A hand-set screw that throttles the air leaving an air cylinder. Heights are from the edge of the hole it closes.

1. The hole is 1.6 mm across. Shut must mean shut; open, at least 0.7 mm² must be free, with fine control on the way.
2. The body around it starts at 4.6 mm with a 0.4 mm lead-in. Its bore is 5.3 mm up to a shoulder at 9.16 mm. From there a No. 10-56 thread runs to the body's top at 13.86 mm.
3. About four turns of travel, then a stop that 15 bar can't push it past.
4. An O-ring of 3.6 mm bore and 1 mm cord seals it at every setting and keeps it from drifting.
5. Set with a small screwdriver from above, even when shut.
6. Moist air; 2,000 a year.

Fine control comes from a slim cone on a fine thread. At 15° a side, one turn lifts the cone 0.45 mm and frees roughly 0.55 mm². After four turns the cone has left the hole, and its full 2.0 mm² is open.

The collar is 5.2 mm across, and its top stands at 7.35 mm when shut. It meets the body's shoulder after 1.81 mm, exactly four turns, and can't pass the thread.

The O-ring groove is cut into that collar, 1.5 mm wide on a 3.8 mm root, for a squeeze of a quarter. It begins at 5.05 mm, just above the bore's lead-in, so the ring is sealed even in the lowest position.

The top is at 15.1 mm, 1.2 mm above the body when shut, and carries a slot 0.8 mm wide and 1.1 mm deep. I turn it from stainless 303, which moist air doesn't rust, and mill the slot last.

CAD program (CadQuery, mm):

```python
"""Needle. The cone meets its seat on z = 0."""

from math import radians, tan
import cadquery as cq

INCH = 25.4
EDGE = 0.3  # broken edge of the head
NEEDLE_THREAD = 4.8
NEEDLE_PITCH = INCH / 56
GROOVE_W, GROOVE_DEPTH = 1.5, 0.75  # depth from the wall that the ring seals on
BLOCK = 1.375 * INCH
HALF = BLOCK / 2
SPOT_DEPTH = 0.3
BODY_Z = HALF - SPOT_DEPTH
SEAT_D, SEAT_Z = 1.6, 6.5  # the hole and its edge's height; this and BODY_Z count from the cylinder's axis
BODY_L, BODY_BORE, BODY_BORE_L = 6.1, 5.3, 4.6
NEEDLE_TURNS = 4  # from shut to its stop
NEEDLE_LIFT = NEEDLE_TURNS * NEEDLE_PITCH
NEEDLE_H = 15.1  # above the seat when shut
NEEDLE_HEAD_D, NEEDLE_HEAD_H = 3.8, 1.2
NEEDLE_CREST = NEEDLE_H - NEEDLE_HEAD_H - (NEEDLE_THREAD - NEEDLE_HEAD_D) / 2
SLOT_W, SLOT_DEPTH = 0.8, 1.1
TIP_D, STEM_D, CONE_ANGLE = 1.0, 2.6, 15
COLLAR_D, COLLAR_LAND = BODY_BORE - 0.1, 0.8
NEEDLE_NECK_D, NEEDLE_NECK_L = 4.1, 1.0  # thread relief
COLLAR_TOP = BODY_Z - BODY_L + BODY_BORE_L - NEEDLE_LIFT - SEAT_Z
NEEDLE_GROOVE = COLLAR_TOP - COLLAR_LAND - GROOVE_W
COLLAR_FOOT = NEEDLE_GROOVE - COLLAR_LAND


def half_section(*corners):
    """Half of a round piece's section, from (diameter, height) corners."""
    return cq.Workplane("XZ").polyline([(d / 2, z) for d, z in corners]).close()


def band(inner, outer, start, width):
    """Section of a plain ring or of a groove."""
    return half_section((inner, start), (outer, start), (outer, start + width), (inner, start + width))


def cone_height(d):
    """Height on the needle's cone, from where it meets the seat."""
    return (d - SEAT_D) / 2 / tan(radians(CONE_ANGLE))


needle = (
    half_section((0, cone_height(TIP_D)), (TIP_D, cone_height(TIP_D)), (STEM_D, cone_height(STEM_D)), (STEM_D, COLLAR_FOOT),
                 (COLLAR_D, COLLAR_FOOT), (COLLAR_D, COLLAR_TOP), (NEEDLE_THREAD, COLLAR_TOP), (NEEDLE_THREAD, NEEDLE_CREST),
                 (NEEDLE_HEAD_D, NEEDLE_H - NEEDLE_HEAD_H), (NEEDLE_HEAD_D, NEEDLE_H), (0, NEEDLE_H))
    .revolve(360, (0, 0, 0), (0, 1, 0))
    .faces(">Z").edges().chamfer(EDGE)
)
# O-ring groove and thread relief
needle = needle.cut(band(BODY_BORE - 2 * GROOVE_DEPTH, BODY_BORE, NEEDLE_GROOVE, GROOVE_W).revolve(360, (0, 0, 0), (0, 1, 0)))
needle = needle.cut(band(NEEDLE_NECK_D, BODY_BORE, COLLAR_TOP, NEEDLE_NECK_L).revolve(360, (0, 0, 0), (0, 1, 0)))
needle = needle.cut(cq.Workplane("XY").workplane(offset=NEEDLE_H).rect(NEEDLE_THREAD, SLOT_W).extrude(-SLOT_DEPTH))

result = needle
```
